On cinders and grass a starting block is held by loose pins, hammered through holes in its ground plates. Each pin needs a head.

Requirements:
- It takes hammer blows on top and passes them straight to the shank.
- It fits fast on an 8 mm steel shank whose top 16 mm is knurled.
- It comes to rest on the plate, around a countersunk mouth 12 mm wide.
- A common spanner turns the pin loose afterwards, so the head must give a good grip above wet soil.
- The rail's wall is 60 mm from the nearest pin's centre.
- Three pins go with each block, 6,000 a year.

A hexagon 17 mm across flats suits a common spanner and covers the 12 mm mouth with 2.5 mm to spare all round. It is 25 mm tall, so the spanner still has plenty to hold when dirt lies on the plate.

Forming this head from the shank's own bar would take about 6,260 / 50 = 125 mm of it, more than 15 diameters and far too much to upset. So the head is a separate piece of 11SMnPb30 hexagon bar: sawn, faced, chamfered 1.5 mm at both ends, drilled and yellow zinc plated.

The blind bore is 7.9 mm wide and 16 mm deep, with a small lead-in, and the knurled shank is pressed to its floor. Blows then go through 9 mm of solid steel into the shank's end, not through the press fit. The thinnest wall around the bore is 4.5 mm.

CAD program (FreeCAD, mm):

```python
"""Pin head."""

import math

import FreeCAD as App
import Part
from FreeCAD import Vector

CHAMFER = 0.5
HEAD_AF, HEAD_L, HEAD_CHAMFER = 17, 25, 1.5
HEAD_BORE, HEAD_DEPTH = 7.9, 16  # the knurled shank is pressed to the floor of this hole

corner_r = HEAD_AF / 2 / math.cos(math.pi / 6)
corners = [
    Vector(corner_r * math.cos(math.radians(a)), corner_r * math.sin(math.radians(a)), 0)
    for a in range(0, 360, 60)
]
hexagon = Part.Face(Part.makePolygon(corners + corners[:1])).extrude(Vector(0, 0, HEAD_L))

# chamfered round, its seam turned to the middle of a flat so that no corner chamfer is split
profile = Part.makePolygon([
    Vector(0, 0, 0),
    Vector(HEAD_AF / 2, 0, 0),
    Vector(HEAD_AF / 2 + HEAD_CHAMFER, 0, HEAD_CHAMFER),
    Vector(HEAD_AF / 2 + HEAD_CHAMFER, 0, HEAD_L - HEAD_CHAMFER),
    Vector(HEAD_AF / 2, 0, HEAD_L),
    Vector(0, 0, HEAD_L),
    Vector(0, 0, 0),
])
blank = Part.Face(profile).revolve(Vector(0, 0, 0), Vector(0, 0, 1), 360)
blank = blank.rotated(Vector(0, 0, 0), Vector(0, 0, 1), 30)

bore = Part.makeCylinder(HEAD_BORE / 2, HEAD_DEPTH)
countersink = Part.makeCone(HEAD_BORE / 2 + CHAMFER, HEAD_BORE / 2, CHAMFER)

head = blank.common(hexagon).cut(bore).cut(countersink)

result = head
Part.show(result)
```
